This is the foot's half of a free-swinging ankle on an indoor hobby robot, one a year. From the pin's axis, the leg's tongue is 24 mm thick over its bush flanges, reaches 16 mm below the pin, and is 54 mm wide at the pin's height, growing to 124 mm at 56 mm up; it swings 20 degrees one way and 28 the other, until flats on the leg land 16 mm above the pin, out to 48 mm from it, and the pin is a shoulder screw, 10 × 50 mm, with a 16 × 7 mm head and 13 mm of M8 thread. Below, a flat plate is drawn up by M8 studs at ±28 mm along the foot and M6 bolts at ±50 mm, all 24.2 mm to either side; the ankle rarely takes 2500 N on the pin and 5 kN on a stop, and a shell is fixed to the sides.

Both cheeks must share one pin axis, so I mill the fork from a single aluminium block and ream both seats in one pass before the slot is cut.

The slot is 24.4 mm wide, 0.2 mm clear on each side of the flanges. A window 108 mm long lets the tongue down through the block. At 28 degrees the tongue's flank reaches 49 mm from the pin at the slot's floor, which leaves almost 5 mm, and still 2.6 mm at the window's rounded corners. The block's ends beyond the window tie the cheeks together.

Each cheek is 24 mm thick. The pin's head sinks 8 mm into one, and the shoulder enters the other by 9.6 mm: 1250 / (10 × 9.6) = 13 MPa. Behind that the cheek is tapped M8 for 14.4 mm, so the pin's 13 mm of thread fits in.

The underside is 17 mm below the pin, so the tongue's tip stays 1 mm off the plate. It is 142 mm long, which leaves solid metal round the M6 threads and, at the underside, 17 mm ties beyond the window, and the top narrows to 100 mm, just enough for the stops. Black paint, with bore and threads masked.

The model, in CadQuery:

```python
"""Ankle fork. One block, reamed through before it is slotted; y points to the leg, z to the pin's head."""

import cadquery as cq

LEAD_IN = 0.5
CORE_T = 22
PIN_D = 10
PIN_L = 50
PIN_HEAD = 16
BUSH_WALL = 1
FORK_Y = CORE_T / 2 + BUSH_WALL + 0.2
FORK_T = 24
FORK_W = 2 * (FORK_Y + FORK_T)
FORK_TOP, FORK_BOTTOM = 16, -17
FORK_TOP_L, FORK_BOTTOM_L = 100, 142
FORK_EDGE_R = 2
FORK_FLOOR, FORK_WINDOW, FORK_WINDOW_R = 2, 108, 5.5  # the slot's floor, and the tongue's way through it
PIN_SINK, PIN_SCREW = 8, 8
PIN_COUNTERBORE = (PIN_HEAD + 1, PIN_SINK + 0.2)
SHELL_HOLES, SHELL_THREAD = ((-38, 5), (38, 5)), 5  # for the foot's shell
STUD_X, FORK_BOLT_X, FOOT_BOLT_Y = 28, 50, FORK_Y + FORK_T / 2
FORK_TAPS = {8: (STUD_X, 18.5, 22), 6: (FORK_BOLT_X, 14.5, 18)}  # place, thread and drill depth


def both(*angles):
    return [side * a for a in angles for side in (-1, 1)]


def fork_window():
    return (
        cq.Workplane("XZ")
        .rect(FORK_WINDOW, 2 * FORK_Y)
        .extrude(FORK_TOP - FORK_BOTTOM, both=True)
        .edges("|Y")
        .fillet(FORK_WINDOW_R)
    )


FORK_HOLES = {size: [(x, z) for x in both(place) for z in both(FOOT_BOLT_Y)] for size, (place, _, _) in FORK_TAPS.items()}
PITCH = {3: 0.5, 4: 0.7, 5: 0.8, 6: 1, 8: 1.25, 10: 1.5}

fork = (
    cq.Workplane("XY")
    .polyline([(-FORK_BOTTOM_L / 2, FORK_BOTTOM), (FORK_BOTTOM_L / 2, FORK_BOTTOM), (FORK_TOP_L / 2, FORK_TOP), (-FORK_TOP_L / 2, FORK_TOP)])
    .close()
    .extrude(FORK_W / 2, both=True)
    .edges("|Z and >Y")
    .fillet(FORK_EDGE_R)
    .edges("|Z and <Y")
    .fillet(FORK_EDGE_R / 2)
)

# the slot, with a lead-in for the tongue
wall = [(FORK_Y, FORK_FLOOR), (FORK_Y, FORK_TOP - LEAD_IN), (FORK_Y + LEAD_IN, FORK_TOP)]
slot = (
    cq.Workplane("ZY")
    .polyline(wall + [(-z, y) for z, y in reversed(wall)])
    .close()
    .extrude(FORK_BOTTOM_L / 2, both=True)
)
fork = fork.cut(slot).cut(fork_window())

fork = (
    fork.copyWorkplane(cq.Workplane("XY", origin=(0, 0, FORK_W / 2)))
    .pushPoints([(0, 0)])
    .hole(PIN_SCREW)
    .pushPoints([(0, 0)])
    .cboreHole(PIN_D, PIN_COUNTERBORE[0], PIN_COUNTERBORE[1], PIN_SINK + PIN_L)
    .pushPoints(SHELL_HOLES)
    .hole(SHELL_THREAD)
    .copyWorkplane(cq.Workplane("XY", origin=(0, 0, FORK_W / 2 - PIN_COUNTERBORE[1])))
    .pushPoints([(0, 0)])
    .cskHole(PIN_D, PIN_D + 2 * LEAD_IN, 90, 1)
)

for size, (_, tapped, drilled) in FORK_TAPS.items():
    fork = (
        fork.copyWorkplane(cq.Workplane("XZ", origin=(0, FORK_BOTTOM, 0)))
        .pushPoints(FORK_HOLES[size])
        .hole(size, tapped)
        .pushPoints(FORK_HOLES[size])
        .hole(size - PITCH[size], drilled)
    )

result = fork
```
